Design the crank that turns a drive nut's push into the lift of a sprung arm. All sizes are from its pivot axis: x toward the arm's wheels, z outward, y from the middle.

It is locked to a 5.96 mm pin, which has a flat 2.4 mm from its axis at y 4 to 8. The nut pushes along x, 21 mm inward of the pivot; in the position given here that point leans 5° back, and the crank swings from −5° to +22°. The nut has a groove 7.7 wide on each side of a waist of 10.4, and is 17 wide overall. The arm's spring, 12.5 mm across, stands at x 24 on a face at z −5. Its 4.5 mm stem passes through to a washer at z −10 and tilts by up to 6°. A 3 x 2 magnet at about z −7.5 faces a sensor at x 32.5, which sinks toward it from z −3.5 as the spring yields. The arm's cheeks leave 17.6 mm between them.

Torque is 8.5 N m, 12.5 at the peak. Sixty a year.

12.5 N m at 21 mm is 595 N on the fork, about 298 N a tine. The waist and the cheeks leave each tine only 3.15 mm thick, and its neck is about 4.5 mm wide. With the load some 6 mm below, bending there is roughly 175 MPa. 6061 yields at about 275 and would leave little for knocks, so I mill the lever from 7075-T6, which yields at about 500.

The tines' flanks are crowned to an 8 mm radius and 7.2 mm across, so they roll in the 7.7 mm groove as the lever swings instead of jamming on their edges. The fork's slot is 10.7 wide and clears the waist by 0.15 a side.

The other end is a 5 mm tongue between the spring's face and the washer. Its eye is 6 mm, which lets the stem tilt. The hub has a radius of 7 mm and a set screw at y 6 that meets the pin's flat. A slot 7.2 wide is milled from above, and the magnet is sunk flush in the end face.

The model, in CadQuery:

```python
"""Lever. A bell crank: the nut pushes its fork, and its end lifts the arm's spring.

The pivot axis, from which the brief measures, lies here at x -58, z 80; the axes point the same ways.
"""

from math import acos, atan2, cos, degrees, hypot, radians, sin, sqrt
import cadquery as cq

PIVOT = (-58, 80)
LEAD_IN = 0.4
SHOULDER_TOP = 90
FORK_R, FORK_LEAN, FORK_W, FORK_CROWN_R, FORK_SLOT, FORK_SLOT_TOP = 21, 5, 7.2, 8, 10.7, 69
SCREW_Z = PIVOT[1] - FORK_R
LEVER_HALF, LEVER_SLOT, LEVER_HUB_R, LEVER_SEAT_Z, LEVER_END_X = 8.5, 7.2, 7, (70, 75), -27.5
LEVER_SLOT_END_X, LEVER_CORNER_R, LEVER_EYE_X, LEVER_EYE_D = -39.5, 2.5, -34.5, 6
LEVER_SCREW_Y, MAGNET_D, MAGNET_L, MAGNET_Z = 6, 3, 2, 72.5


def polar(r, angle, centre=(0, 0)):
    return centre[0] + r * cos(radians(angle)), centre[1] + r * sin(radians(angle))


def lobe(centre, r, *points):
    """A round end, joined by tangents to corners that run counter-clockwise."""
    def touch(point, side):
        dx, dz = point[0] - centre[0], point[1] - centre[1]
        return degrees(atan2(dz, dx)) + side * degrees(acos(r / hypot(dx, dz)))
    first, last = touch(points[0], -1), touch(points[-1], 1)
    return (
        cq.Workplane("XZ")
        .polyline([polar(r, first, centre), *points, polar(r, last, centre)])
        .threePointArc(polar(r, (first + last) / 2 + 180, centre), polar(r, first, centre))
        .close()
        .extrude(LEVER_HALF, both=True)
    )


def near(x, z):
    return cq.selectors.NearestToPointSelector((x, 0, z))


def fork():
    """It hangs from the origin; its crowned flanks bear on the nut's flanges."""
    offset, tip, neck = FORK_CROWN_R - FORK_W / 2, 3.5, (1.1, 3.2 - FORK_R)
    tip_half = sqrt(FORK_CROWN_R**2 - tip**2) - offset
    peak = sqrt(FORK_CROWN_R**2 - offset**2) - FORK_R
    crowned = (
        cq.Workplane("XZ")
        .moveTo(tip_half, -FORK_R - tip)
        .threePointArc((FORK_W / 2, -FORK_R), (0, peak))
        .threePointArc((-FORK_W / 2, -FORK_R), (-tip_half, -FORK_R - tip))
        .close()
        .extrude(LEVER_HALF, both=True)
    )
    return (
        crowned.union(lobe((0, 0), LEVER_HUB_R, (-neck[0], neck[1]), neck))
        .edges("|Y")
        .edges(near(-2, 5 - FORK_R) + near(2, 5 - FORK_R))
        .fillet(3.5)
    )


under, seat = LEVER_SEAT_Z
heel, crotch = (-42.5, seat), (-53, 72.5)

lever = (
    lobe(PIVOT, LEVER_HUB_R, (LEVER_SLOT_END_X, under), (LEVER_END_X, under), (LEVER_END_X, seat), heel)
    .union(fork().rotate((0, 0, 0), (0, 1, 0), FORK_LEAN).translate((PIVOT[0], 0, PIVOT[1])))
    .edges("|Y")
    .edges(near(*heel) + near(*crotch))
    .fillet(3.5)
)

slot_start_x = PIVOT[0] - 2 * LEVER_HUB_R
lever = lever.cut(
    cq.Workplane("XY", origin=((slot_start_x + LEVER_SLOT_END_X) / 2, 0, FORK_SLOT_TOP))
    .rect(LEVER_SLOT_END_X - slot_start_x, LEVER_SLOT)
    .extrude(SHOULDER_TOP - FORK_SLOT_TOP)
    .edges("|Z")
    .fillet(LEVER_CORNER_R)
)
lever = lever.cut(
    cq.Workplane("XY", origin=(PIVOT[0], 0, SCREW_Z - FORK_W))
    .rect(2 * LEVER_HUB_R, FORK_SLOT)
    .extrude(FORK_SLOT_TOP - SCREW_Z + FORK_W)
)

# Bores with a lead-in at the mouth.
for name, side in (("XZ", -1), ("ZX", 1)):
    mouth = cq.Workplane(name, origin=(PIVOT[0], side * LEVER_HALF, PIVOT[1]))
    lever = lever.copyWorkplane(mouth).cskHole(6, 6 + 2 * LEAD_IN, 90, depth=LEVER_HALF)

lever = lever.cut(
    cq.Workplane("XY", origin=(LEVER_EYE_X, 0, under)).circle(LEVER_EYE_D / 2).extrude(seat - under)
)
lever = lever.cut(
    cq.Workplane("YZ", origin=(PIVOT[0] - LEVER_HUB_R, LEVER_SCREW_Y, PIVOT[1]))
    .circle(2.5 / 2)
    .extrude(LEVER_HUB_R)
)

magnet_r = (MAGNET_D + 0.1) / 2
lever = lever.cut(
    cq.Workplane("XY", origin=(LEVER_END_X, 0, MAGNET_Z))
    .polyline([
        (-MAGNET_L - 0.3 * MAGNET_D, 0),
        (-MAGNET_L, MAGNET_D / 2),
        (-MAGNET_L, magnet_r),
        (0, magnet_r),
        (0, 0),
    ])
    .close()
    .revolve(360, (0, 0, 0), (1, 0, 0))
)

result = lever
```
